- Two bolts cross the root of a drone's hollow arm, and the motor's wires must get past them without chafing. This part keeps them apart.
- Datum: the tube's root end, on its axis. The tube is 16 mm outside and 14 mm inside, and the part is fixed in it.
- M3 bolts cross vertically at 10 and 30 mm from the end.
- A 2.5 mm key pin stands up from below at 5 mm from the end, its top 5 mm under the axis. The arm slides on to it from the root end.
- Wires: two of 3.4 mm and one signal pair 1.6 mm across, threaded through after fitting.
- The tube's end passes through a 16 mm clamp, so nothing may stand out beyond the tube.
- Vibration, outdoor heat and cold. 400 a year.

Beside a bolt in a 14 mm bore there is about 5 mm each side, just enough for a 3.4 mm wire. So the part is a plug with a central web for the bolts and a groove each side for the power wires, 4.4 mm off the axis. The web is 5.1 mm wide and has 3.4 mm bolt holes. The signal pair has its own groove above one of the power wires.

The grooves open outward and the tube closes them. Closed holes would leave a skin of 0.65 mm at most. The plug is 13.8 mm in diameter, for glue, and 35 mm long, so it covers both bolts.

A 15.6 mm flange, 1.5 mm thick, stops it on the tube's end and holds the wires off the cut carbon edge. A notch from the root end clears the key by 0.3 mm at its end and top, and by 0.15 mm at each side. Printed PA12 gives these grooves without tooling, and it insulates.

The part in FreeCAD (millimetres):

```python
"""Wire guide. A plug in the tube's root: its web takes both bolts, and the wires pass in grooves beside it."""

import FreeCAD as App
import Part
from FreeCAD import Vector

BODY_Z, BODY_H = 203, 43
ARM_Z = BODY_Z + BODY_H / 2
M3_CLEAR = 3.4
PLATE_T = 2
FLOOR_Z = BODY_Z + PLATE_T
POWER_D = 3.4
POWER_T = 4.4
SIGNAL_D, SIGNAL_T, SIGNAL_RISE = 1.6, 3.9, 4
TUBE_D = 16
TUBE_FROM = 137
CLAMP_R = 157
BOLT_PITCH = 20
GUIDE_D, GUIDE_L, GUIDE_FLANGE_D, GUIDE_FLANGE_T, GUIDE_PLAY = 13.8, 35, 15.6, 1.5, 0.3
DOWEL_D = 2.5
DOWEL_X = 15
DOWEL_PROUD = 1.5
KEY_L = 16
CLAMP_HOLES = [(-BOLT_PITCH / 2, 0), (BOLT_PITCH / 2, 0)]
BOLT_RS = [CLAMP_R + x for x, _ in CLAMP_HOLES]
KEY_X = CLAMP_R - DOWEL_X - TUBE_FROM


def key_notch(width):
    """In plan: from the tube's root end to the clamp's key."""
    r = width / 2
    mid = (DOWEL_D - width) / 2
    x0, x1 = mid - KEY_X, mid + KEY_X
    a, b = Vector(x0, -r, 0), Vector(x1, -r, 0)
    c, d = Vector(x1, r, 0), Vector(x0, r, 0)
    edges = [
        Part.LineSegment(a, b).toShape(),
        Part.Arc(b, Vector(x1 + r, 0, 0), c).toShape(),
        Part.LineSegment(c, d).toShape(),
        Part.LineSegment(d, a).toShape(),
    ]
    return Part.Face(Part.Wire(edges))


ways = [(POWER_T, 0, POWER_D), (-POWER_T, 0, POWER_D), (SIGNAL_T, SIGNAL_RISE, SIGNAL_D)]
along = Vector(1, 0, 0)
guide = Part.makeCylinder(GUIDE_D / 2, GUIDE_L, Vector(0, 0, 0), along)
guide = guide.fuse(Part.makeCylinder(GUIDE_FLANGE_D / 2, GUIDE_FLANGE_T, Vector(-GUIDE_FLANGE_T, 0, 0), along))

for t, z, d in ways:
    width = d + GUIDE_PLAY
    # round through the flange, open to the side along the plug
    guide = guide.cut(Part.makeCylinder(width / 2, GUIDE_FLANGE_T + GUIDE_L, Vector(-GUIDE_FLANGE_T, t, z), along))
    guide = guide.cut(Part.makeBox(GUIDE_L, 2 * abs(t), width, Vector(0, min(t, 3 * t), z - width / 2)))

for r in BOLT_RS:
    guide = guide.cut(Part.makeCylinder(M3_CLEAR / 2, TUBE_D, Vector(r - TUBE_FROM, 0, -TUBE_D / 2)))

key_top = FLOOR_Z - DOWEL_PROUD + KEY_L - ARM_Z
notch = key_notch(DOWEL_D + GUIDE_PLAY).translated(Vector(GUIDE_PLAY, 0, key_top + GUIDE_PLAY))
guide = guide.cut(notch.extrude(Vector(0, 0, -TUBE_D)))

result = guide.removeSplitter()
Part.show(result)
```
